Design the outer half of a toy robot's right forearm. It hangs from the elbow and carries a hand that a child can turn all round.

Datum: the elbow's axis; x outward from the seam, y backward, z up with the arm straight.

Elbow: the upper arm's outer cheek is at x 5.51, with a 6.4 mm hub that enters to x 4.1. A rubber ring on the inner side presses the forearm against this cheek. A screw boss, up to 6.4 mm across, comes through this ring to x 4, and the forearm must turn freely round it. Overhead there is 8.35 mm of room. A web at y 8.35 to 10.5, with its underside at z 0, should stop the straight arm. The upper arm's front juts to y -12.5 at z 10.2 and should stop it at 90 degrees, bent forward.

Wrist: an 8 mm stub with a 12 mm flange from z -36.3 to -35. A ring of 1 mm cord round the flange needs squeezing by a fifth.

Inner half: a 4.2 mm socket down to x 1 at z -27, for a 2 mm screw from inside, and a 2.12 mm hole at z -15. Yearly need: 200,000.

The wrist's bearing is split by the seam, so the hand can be laid in before the halves close. I injection mould it in ABS.

The tongue's outer face is at x 5.5, flat against the cheek, with a 6.7 mm bore round the hub. Its top is rounded about the axis and stands at most 8.02 mm from it, under the 8.35 of room. As the arm bends, the top passes the web with 0.33 mm to spare, more than the bore's 0.15 mm of play. A square top with two corners rounded by 7.2 mm would stand 8.32 mm out there; it would pass with only 0.03 mm and could rub. A heel at y 8 to 10.3 meets the web when the arm is straight. At the front, the body slopes from 6 mm before the axis at z -8.8 to 13 at z -15. Bent to 90 degrees, this slope comes to lie on the upper arm's jutting front.

At the wrist, a thick rib holds half a groove 13.6 mm across. That leaves 0.8 mm round the flange for the 1 mm cord. The groove is 1.42 mm wide for the 1.3 mm flange, so the hand turns but can't be pulled out. The rib and the end wall are one piece, 4 mm high. Carried out to the corners, it would be a solid block up to 4.5 mm thick, against walls of 1.5 mm elsewhere; it would leave sink marks outside and cool slowly. So the outside is cut back below z -35.3 to a round neck 16.6 mm across. That leaves a 1.5 mm wall round the groove, which still squeezes the cord all along, and a 1.5 mm floor from there to the corners. I ask the designer of the inner half for the same neck, and for the same round top on its tongue.

A 4 mm pillar takes the screw blind, and a 2 mm peg lines up the halves. Two low chevrons decorate the outside.

The model, in FreeCAD:

```python
"""Right forearm outer. It is drawn with x outward and mirrored at the end, so that outward is -x in the result."""

import math
import FreeCAD as App
import Part
from FreeCAD import Vector


def both(half):
    """A whole outline from its right half."""
    return [*half, *((-p, *rest) for p, *rest in reversed(half) if p)]


def oblong(p0, p1, q0, q1, r=0):
    return [(p0, q0, r), (p1, q0, r), (p1, q1, r), (p0, q1, r)]


def polar(r, angle, about=(0, 0)):
    return about[0] + r * math.cos(math.radians(angle)), about[1] + r * math.sin(math.radians(angle))


WALL, RIB = 1.5, 1.1
DRAFT = 1
SLIGHT = 0.6
PLAY = 0.2  # between mouldings that move on each other
SLIP = 0.12
SEAM = 0.01  # where two halves meet
SWIVEL_BORE, SWIVEL_CORD, SQUEEZE = 12, 1, 0.2
SWIVEL_GAP = SWIVEL_CORD * (1 - SQUEEZE)
FOREARM = 38
PIVOT_D = 6.4
ELBOW_D = 16
ELBOW_HALF = 5.5
FOREARM_ROWS = [(0.2 - FOREARM, -9.5, 9.5, 8.5, 3, 3), (-30, -11.5, 11, 10, 3, 3), (-15, -13, 12, 12, 3.5, 3.5), (-8.8, -6, 11.5, 11.3, 2.5, 3)]
FOREARM_SCREW, FOREARM_PEG, CHEVRONS = (0, -27), (0, -15), (-19, -24)
SCREW_MEET, SCREW_D, SCREW_LENGTH, SCREW_FLOOR = 1, 2, 6, 1.3
WRIST_D, WRIST_FLANGE = 8, (1.7, 3)


def inset(points, by):
    """The outline drawn in by so much; a third number is a corner's radius."""
    corners = [Vector(p[0], p[1], 0) for p in points]
    turn = math.copysign(1, sum(a.cross(b).z for a, b in zip(corners, corners[1:] + corners[:1])))
    out = []
    for k, here in enumerate(corners):
        a, b = (here - corners[k - 1]).normalize(), (corners[(k + 1) % len(corners)] - here).normalize()
        moved = here + Vector(-a.y - b.y, a.x + b.x, 0) * (turn * by / (1 + a.dot(b)))
        r = points[k][2] if len(points[k]) > 2 else 0
        out.append((moved.x, moved.y, r and max(r - by * math.copysign(1, turn * a.cross(b).z), 0.3)))
    return out


def outline(points, place, arcs=True):
    """A closed wire through corners (p, q, radius); place lays a corner into space."""
    corners, ends = [Vector(p[0], p[1], 0) for p in points], []
    ways = [((corners[k - 1] - c).normalize(), (corners[(k + 1) % len(corners)] - c).normalize()) for k, c in enumerate(corners)]
    halves = [math.acos(max(-1, a.dot(b))) / 2 for a, b in ways]
    runs = [(p[2] if len(p) > 2 else 0) / math.tan(h) for p, h in zip(points, halves)]
    room = [min(1, 0.9 * (c - corners[k - 1]).Length / (runs[k] + runs[k - 1] + 1e-9)) for k, c in enumerate(corners)]
    for k, (c, (a, b), h) in enumerate(zip(corners, ways, halves)):
        run = runs[k] * min(room[k], room[(k + 1) % len(corners)])
        middle = c + (a + b).normalize() * (run * (1 - math.sin(h)) / math.cos(h)) if run and arcs else c
        ends.append([place(v.x, v.y) for v in (c + a * run, middle, c + b * run)])
    edges = []
    for here, ahead in zip(ends, ends[1:] + ends[:1]):
        if here[0] != here[2]:
            if arcs:
                curve = Part.Arc(*here)
            else:
                curve = Part.BezierCurve()
                curve.setPoles(here)
            edges.append(curve.toShape())
        edges.append(Part.LineSegment(here[2], ahead[0]).toShape())
    return Part.Wire(edges)


def stack(points, levels):
    """A loft along x through an outline at levels (h, inset) or (h, inset, rise of h with q)."""
    wires = [outline(inset(points, by), lambda p, q: Vector(h + sum(rise) * q, p, q)) for h, by, *rise in levels]
    return Part.makeLoft(wires, True, True)


def slab(points, h0, h1, draft=DRAFT, by=0):
    """An outline extruded along x from h0 to h1, narrowing by its draft."""
    return stack(points, [(h0, by), (h1, by + abs(h1 - h0) * math.tan(math.radians(draft)))])


def revolved(points, base, direction):
    """A solid turned from a closed profile."""
    solid = Part.Face(Part.makePolygon(points + points[:1])).revolve(base, direction, 360)
    if solid.Volume < 0:
        solid.reverse()
    return solid


def turned(at, profile):
    """A profile of (radius, h) revolved about the line along x through at."""
    points = [Vector(h, at[0] + 0.6 * r, at[1] + 0.8 * r) for r, h in profile]
    return revolved(points, Vector(0, *at), Vector(1, 0, 0))


def row_at(rows, t):
    """The sizes at t, on straight lines between the rows."""
    k = max(i for i in range(len(rows) - 1) if rows[i][0] <= t)
    s = (t - rows[k][0]) / (rows[k + 1][0] - rows[k][0])
    return [a + (b - a) * s for a, b in zip(rows[k][1:], rows[k + 1][1:])]


def faceted(lo, hi, deep, c0, c1, place, past, wall, r=2, crown=(0.07, 0.07)):
    """Half a section with two chamfered corners, c0 and c1, and crowned flanks."""
    c0, c1 = max(c0 - wall / 2, 1.3), max(c1 - wall / 2, 1.3)
    h0, h1, r = deep - 0.7 * c0, deep - 0.7 * c1, max(r - wall, 0.8)
    a, b = crown[0] * h0, crown[1] * h1
    corners = [(lo - crown[0] * past, -past), (lo + a, h0, r), (lo + a + c0, deep, r), (hi - b - c1, deep, r), (hi - b, h1, r), (hi + crown[1] * past, -past)]
    return outline(corners, place, arcs=False)


def body(rows, wall, r):
    """Half a sculpted body, on one side of its parting, lofted through rows (t, lo, hi, depth, shape...).
    wall draws its skin in. It reaches a little past the parting, and its ends are drafted."""
    t0, t1 = rows[0][0], rows[-1][0]
    wires = []
    for t in [row[0] for row in rows]:
        share = (t - t0) / (t1 - t0)
        t += wall * (1 - 2 * share)
        near = [(row_at(rows, min(max(t + wall * s, t0), t1)), wall * c) for c, s in (polar(1, a) for a in range(-90, 91, 5))]
        sizes = max(n[0] + w for n, w in near), min(n[1] - w for n, w in near), min(n[2] - w for n, w in near)

        def place(p, h, t=t, tilt=0.025 * (1 - 2 * share)):
            return Vector(h, p, t + tilt * h)

        wires.append(faceted(*sizes, *row_at(rows, min(max(t, t0), t1))[3:], place, 1 + wall / 3, wall, r))
    return Part.makeLoft(wires, True, True)


def half_shell(skin, room, inside):
    """The skin on one side of the parting, hollowed by the room, with what stands inside."""
    void = room.fuse(Part.makeBox(30, 60, 80, Vector(SEAM - 30, -30, -60)))
    return skin.cut(void.cut(inside))


def rib(p0, p1, q0, q1, tip):
    """A rib that stands on a shell's wall and ends at tip."""
    return slab(oblong(p0, p1, q0, q1), tip, tip + 45, -SLIGHT)


def sleeve(at, tip, d):
    """A round boss that stands on a shell's wall and ends at tip."""
    return turned(at, [(0, tip), (d / 2 - 0.3, tip), (d / 2, tip + 0.3), (d / 2 + 0.5, tip + 50), (0, tip + 50)])


def bore(at, mouth, end, d, lead=0.3, draft=0):
    """A hole, d across at its end, with a lead-in at its mouth."""
    way, r = math.copysign(1, end - mouth), d / 2 + abs(end - mouth) * math.tan(math.radians(draft))
    return turned(at, [(0, mouth - 0.2 * way), (r + lead + 0.2, mouth - 0.2 * way), (r, mouth + lead * way), (d / 2, end), (0, end)])


def screw_pillar():
    return sleeve(FOREARM_SCREW, SCREW_MEET, 2 * SCREW_D)


def screw_pilot():
    return bore(FOREARM_SCREW, SCREW_MEET, SCREW_MEET + SCREW_LENGTH + 0.8 - SCREW_FLOOR, 0.74 * SCREW_D, 0.15, SLIGHT)


def gland(low, high, bore_d, reach=3):
    """A split bore with a groove from low to high, which squeezes a swivel ring onto its drum."""
    r, before = SWIVEL_BORE / 2 + SWIVEL_GAP, (bore_d + PLAY) / 2
    profile = [(0, low - reach), (before, low - reach), (before, low - 0.04), (r, low), (r, high), (before, high + 0.04), (before, high + 1.5), (0, high + 1.5)]
    return revolved([Vector(-p, 0, h) for p, h in profile], Vector(0, 0, 0), Vector(0, 0, 1))


def forearm_body(wall):
    """The heel behind the tongue stops the elbow when it is straight."""
    r = ELBOW_D / 2
    heel = [(r, -13)] if wall else [(r, -0.05), (10.3, -0.05), (10.3, -13)]
    top = [(*polar(r / math.cos(math.radians(15)), a), r) for a in range(165, 0, -30)]  # six corners keep it round about the axis; two would stand out
    tongue = slab([*top, *heel, (-5, -13), (-r, -4, r)], -0.7, ELBOW_HALF - wall, by=wall)
    parts = [tongue]
    if not wall:
        slope = (FOREARM_ROWS[2][3] - FOREARM_ROWS[1][3]) / (FOREARM_ROWS[2][0] - FOREARM_ROWS[1][0])
        face = FOREARM_ROWS[2][3] - slope * FOREARM_ROWS[2][0]
        parts += [stack(both([(0, z - 1.5), (5.5, z + 2), (5.5, z - 0.8), (0, z - 4.3)]), [(face - 0.5, -0.2, slope), (face + 0.5, 0.2, slope)]) for z in CHEVRONS]
    return body(FOREARM_ROWS, wall, 1.5).fuse(parts)


def forearm_notches():
    """The wrist's bearing, and what is cut away outside round its neck, so that neck and floor are no thicker than the walls."""
    r, floor = SWIVEL_BORE / 2 + SWIVEL_GAP + WALL, WRIST_FLANGE[1] + SLIP + RIB - WALL - FOREARM
    neck = Part.makeCylinder(r, floor + 5 + FOREARM + 10, Vector(0, 0, -FOREARM - 10), Vector(0, 0, 1))
    # the neck's seam lies on the far side of the parting
    neck.rotate(Vector(0, 0, 0), Vector(0, 0, 1), 180)
    return [gland(WRIST_FLANGE[0] - FOREARM, WRIST_FLANGE[1] + SLIP - FOREARM, WRIST_D),
            slab(oblong(-20, 20, -FOREARM - 5, floor), -1, 20, -DRAFT).cut(neck)]


def forearm_half():
    inside = [screw_pillar(), sleeve(FOREARM_PEG, SEAM, 3.2), rib(-15, 15, 1 - FOREARM, WRIST_FLANGE[1] + SLIP + RIB - FOREARM, SEAM)]
    shell = half_shell(forearm_body(0), forearm_body(WALL), inside)
    # a peg that enters a socket in the inner half
    peg = turned(FOREARM_PEG, [(0, 1), (1, 1), (1, -2.2), (0.7, -2.5), (0, -2.5)])
    holes = [screw_pilot(), *forearm_notches(), bore((0, 0), ELBOW_HALF, 3, PIVOT_D + 0.3, 0.15)]
    return shell.fuse(peg).cut(holes).removeSplitter()


piece = forearm_half()

result = piece.mirror(Vector(0, 0, 0), Vector(1, 0, 0))
Part.show(result)
```
